In a prosthetic knee, a damper's rod pushes on a forked lever. This pin joins the two.

- The fork is 12.2 mm wide inside and 41.8 mm outside, with 10 mm bores through both cheeks.
- The bores are countersunk at 90 degrees to 13.5 mm on the outside.
- Between the cheeks is the rod's eye, with a PTFE-lined bush 10 mm inside and 12 mm long. It rocks on the pin at every step.
- Worst load from the rod: 7.2 kN, square to the pin.
- The pin must not wander out, and nothing may stand proud of the lever's outer faces.
- It has to come out for damper service, with hand keys.
- Salt water gets in.

We need 1,000 a year.

The bush needs a hard, smooth surface that resists rust, so the pin is stainless 420, hardened and ground to 9.97 mm. Salt water can still pit it, so it needs rinsing.

The pin is loose in the fork and bears along 11.9 mm of each cheek. With the load spread over the fork's gap, bending is at most 7,240 × (12.2 + 2 × 11.9) / 8 = 33 N m. Even where the tapping drill thins the section to a 5 mm bore, that is only 360 MPa, and hardened 420 yields at some 1,300 MPa. Pressure on the bush is 7,240 / (10 × 12) = 60 MPa.

Both ends are tapped M6 for countersunk screws, whose heads fill the fork's countersinks and hold the pin from either side. The eye's rocking could work them loose, so they go in with medium-strength thread locker, which a hand key can still break. The pin is 36.9 mm long, 2.45 mm short of each outer face. Each thread's mouth opens in an 8.6 mm cone, so the screw's head seats on the pin itself and does not squeeze the fork.

The part in build123d (millimetres):

```python
"""Rod pin."""

import math
from build123d import *

Z = Vector(0, 0, 1)
SIDES = (-1, 1)
PITCH = {2.5: 0.45, 3: 0.5, 4: 0.7, 5: 0.8, 6: 1, 8: 1.25}


def barrel(d, z0, z1, edge=0.3):
    """The profile of a plain round with both ends chamfered."""
    return [(d / 2 - edge, z0), (d / 2, z0 + abs(edge)), (d / 2, z1 - abs(edge)), (d / 2 - edge, z1)]


HEAD_W = 41.8
PIN_D = 10
PIN_CONE = 8.6
PIN_THREAD_L = 11.5
PIN_SINK = 13.5
PIVOT_D = 14
PIVOT_CONE = 12
PIVOT_SINK = 18
PIVOT_HALF = 33
PIVOT_FLANGE = 1.5
PIVOT_FACE = PIVOT_HALF + PIVOT_FLANGE
ROD_PIN_L, PIVOT_PIN_L = HEAD_W - PIN_SINK + PIN_CONE, 2 * PIVOT_FACE - PIVOT_SINK + PIVOT_CONE  # the screws' heads seat on the pins
ROD_PIN_OUTSIDE, PIVOT_PIN_OUTSIDE = (barrel(d - 0.03, -length / 2, length / 2, 0.5) for d, length in ((PIN_D, ROD_PIN_L), (PIVOT_D, PIVOT_PIN_L)))


def ring(points, plane=Plane.XY):
    """The closed wire through corners (u, v) or (u, v, radius)."""
    spots, runs = [Vector(p[0], p[1]) for p in points], []
    for k, (p, here) in enumerate(zip(points, spots)):
        if len(p) < 3:
            runs.append([here])
            continue
        a, b = (spots[k - 1] - here).normalized(), (spots[(k + 1) % len(spots)] - here).normalized()
        half = math.acos(a.dot(b)) / 2
        runs.append([here + a * (p[2] / math.tan(half)), here + (a + b).normalized() * (p[2] / math.sin(half) - p[2]), here + b * (p[2] / math.tan(half))])
    edges = []
    for run, after in zip(runs, runs[1:] + runs[:1]):
        if len(run) == 3:
            edges.append(Edge.make_three_point_arc(*run))
        if (after[0] - run[-1]).length > 1e-6:
            edges.append(Edge.make_line(run[-1], after[0]))
    return plane * Wire(edges)


def outline(points, plane=Plane.XY):
    return Face(ring(points, plane))


def lathe_section(outside, inside=None):
    """Half the section of a turned piece; both profiles run upward."""
    inside = inside or [(0, outside[0][1]), (0, outside[-1][1])]
    return outline(list(dict.fromkeys([*outside, *inside[::-1]])), Plane.XZ)


def groove_section(z, width, root):
    return outline([(root / 2, z), (root / 2 + 6, z), (root / 2 + 6, z + width), (root / 2, z + width)], Plane.XZ)


def drilled(at, along, d, depth, **more):
    """A hole to the end of its full diameter; more: ream=True, countersink=diameter."""
    return dict(at=Vector(at), along=Vector(along).normalized(), d=d, depth=depth, **more)


def tapped(at, along, size, thread, depth=None, **more):
    return drilled(at, along, round((size - PITCH[size]) * 20 + 0.01) / 20, depth or thread + 2 * PITCH[size], tap=size, tap_depth=thread, **more)


def drill(holes):
    """Cuts holes, with their drill points, threads and countersinks, from the part that is being built."""
    for h in holes:
        r, mouth = h["d"] / 2, h.get("tap", h["d"]) / 2
        sink = h.get("countersink", 0) / 2
        wall = [(sink, -0.5), (sink, 0), (mouth, sink - mouth)] if sink else [(mouth, 0)]
        if "tap" in h:
            wall += [(mouth, h["tap_depth"]), (r, h["tap_depth"])]
        wall += [(r, h["depth"]), (0, h["depth"] + r / math.tan(math.radians(59)))]
        add(Plane(h["at"], z_dir=h["along"]) * Solid.revolve(lathe_section(wall), 360, Axis.Z), mode=Mode.SUBTRACT)


outside = ROD_PIN_OUTSIDE
inside = None
grooves = ()
holes = [tapped(Z * end * ROD_PIN_L / 2, Z * -end, 6, PIN_THREAD_L, countersink=PIN_CONE) for end in SIDES]

with BuildPart() as piece:
    revolve(lathe_section(outside, inside), Axis.Z)
    for groove in grooves:
        revolve(groove_section(*groove), Axis.Z, mode=Mode.SUBTRACT)
    drill(holes)

result = piece.part
```
